Two columns of modular breakers stand back to back on a steel pan. This part holds the outer hook of one column. Datum: the pan's centre on its front face, x toward this column, y up, z out.

- The breakers hook on a lip 1 mm thick, as on an IEC 60715 rail. Its outer edge is at x 76, its front at z 59, with free space behind it.
- Nine breakers, 18 mm each, fill y −163 to −1.
- A cross-piece for the main breaker, 132 wide, is welded between both rails at y 92 to 182, with its front at z 41.
- The pan is flat over y ±182.5. Nut flanges begin at x 97.9.
- Live bars reach x 44.5; keep 7 mm clear.
- Breakers and a hand press with 50 N toward the pan. The main and a hand press the cross-piece with 100 N, shared by both rails.
- 4,000 a year, indoors.

The breaker asks for a 1 mm lip, so the whole rail is 1 mm DC01, folded from one strip. It is 364 mm long, which just fits the pan's flat length and lets one piece carry both the breakers and the main's cross-piece.

From the lip, 10 mm wide, a web drops at x 66. That face meets the 132 mm cross-piece directly, and it stays 21.5 mm from the live bars. At z 33 the section steps outward to a wall at x 93 and runs down to the pan. The 14 mm foot turns inward, which keeps it clear of the nut flanges at 97.9.

The step is the part that bends. With 50 N at the lip's edge, 16.5 mm from the wall, it sees 825 N·mm. Even if only 60 mm of its length shares the load, that is 825 / 10 = 83 MPa. The main puts 50 N on each web, 26.5 mm from the wall: 1325 N·mm. Over the cross-piece's 90 mm, with no help from its stiffness, that is 1325 / 15 = 88 MPa. Even soft DC01 yields only at about 140 MPa.

It is cut by laser and takes four bends, then is welded to the pan and coated.

The part in CadQuery (millimetres):

```python
"""Rail."""

import cadquery as cq

T, THIN, BEND_R = 1.5, 1, 1  # sheet of the box, sheet of the rails, inner bend radius
PAN_AT = 2 * T
RAIL_L, RAIL_FOOT, RAIL_WEB, RAIL_LIP, RAIL_WALL = 364, 14, 66, 76, 93  # the foot turns inward
RAIL_AT, STEP_AT = 62, 36  # only the outer lip of a 35 mm DIN rail (IEC 60715): a breaker hooks on it, and the copper strap in its terminal holds the other end
RAIL_LINE = [(x, z - PAN_AT) for x, z in [
    (RAIL_WALL - RAIL_FOOT, PAN_AT), (RAIL_WALL, PAN_AT), (RAIL_WALL, STEP_AT),
    (RAIL_WEB + THIN, STEP_AT), (RAIL_WEB + THIN, RAIL_AT - THIN), (RAIL_LIP, RAIL_AT - THIN),
    (RAIL_LIP, RAIL_AT), (RAIL_WEB, RAIL_AT), (RAIL_WEB, STEP_AT - THIN),
    (RAIL_WALL - THIN, STEP_AT - THIN), (RAIL_WALL - THIN, PAN_AT + THIN), (RAIL_WALL - RAIL_FOOT, PAN_AT + THIN)]]
INNER_BENDS, OUTER_BENDS = (3, 4, 9, 10), (1, 2, 7, 8)  # corners of RAIL_LINE

rail = cq.Workplane("XZ").polyline(RAIL_LINE).close().extrude(RAIL_L / 2, both=True)

for corners, radius in [(INNER_BENDS, BEND_R), (OUTER_BENDS, BEND_R + THIN)]:
    for i in corners:
        x, z = RAIL_LINE[i]
        rail = rail.edges(cq.selectors.NearestToPointSelector((x, 0, z))).fillet(radius)

result = rail
```
